A winch housing has a large round port, wide open for threading a new rope. In use it should be closed, apart from the way for the rope. 100 closures are needed each year.

Sizes are from the port's centre, seen from outside:
- The port is bored to 108 mm, with a flat shoulder 26 mm deep. The opening behind the shoulder is 96 mm.
- The rope is 5 mm steel wire. Taut, its centre passes about 4 mm below the port's centre; slack, it hangs lower.
- As the drum turns and the jib folds, the rope wanders up to 15 mm to either side.
- An M5 set screw comes in from straight above, 5 mm in front of the shoulder.

The rope may brush the part at up to 47 m/min and must not be worn by it. The part carries no other load. It has to come out by hand once the screw is slackened, and must not turn in use.

Since the rope may rub here, the part is acetal, which gives way before the wire does. It is a disc turned from rod, 107.7 mm across and 10 mm thick. With 0.3 mm of play it drops into the port by hand, and the shoulder stops it.

The slot is milled, 48 mm wide and 14 mm high. To the sides the rope's edge reaches 17.5 mm, so 6.5 mm stay free. In height the slot runs from 1 to 15 mm below the centre. That leaves room for a slack rope to sag, but only about 0.6 mm above a taut one. A light touch there is accepted. The ends are rounded to 6.5 mm, so the rope meets no corner.

A blind hole in the rim, 5.3 mm wide and almost 4 deep, takes the set screw's tip. It keeps the disc in and the slot level.

The model, in CadQuery:

```python
"""Port insert. A set screw's tip in its rim holds it and keeps the slot level."""

import cadquery as cq

PORT_Y = 83
PORT_BORE = 108
INSERT_T = 10
DRUM_R = 75

r = PORT_BORE / 2 - 0.15
body = (
    cq.Workplane("XY")
    .circle(r)
    .extrude(INSERT_T)
    .faces("<Z").edges().chamfer(1)
    .faces(">Z").edges().chamfer(0.5)
)

slot = (
    cq.Workplane("XY", origin=(0, DRUM_R - PORT_Y, 0))
    .rect(48, 14)
    .extrude(INSERT_T)
    .edges("|Z").fillet(6.5)
)

screw_hole = (
    cq.Workplane("XZ", origin=(0, PORT_BORE / 2, INSERT_T / 2))
    .circle(5.3 / 2)
    .extrude(4)
)

result = body.cut(slot).cut(screw_hole)
```
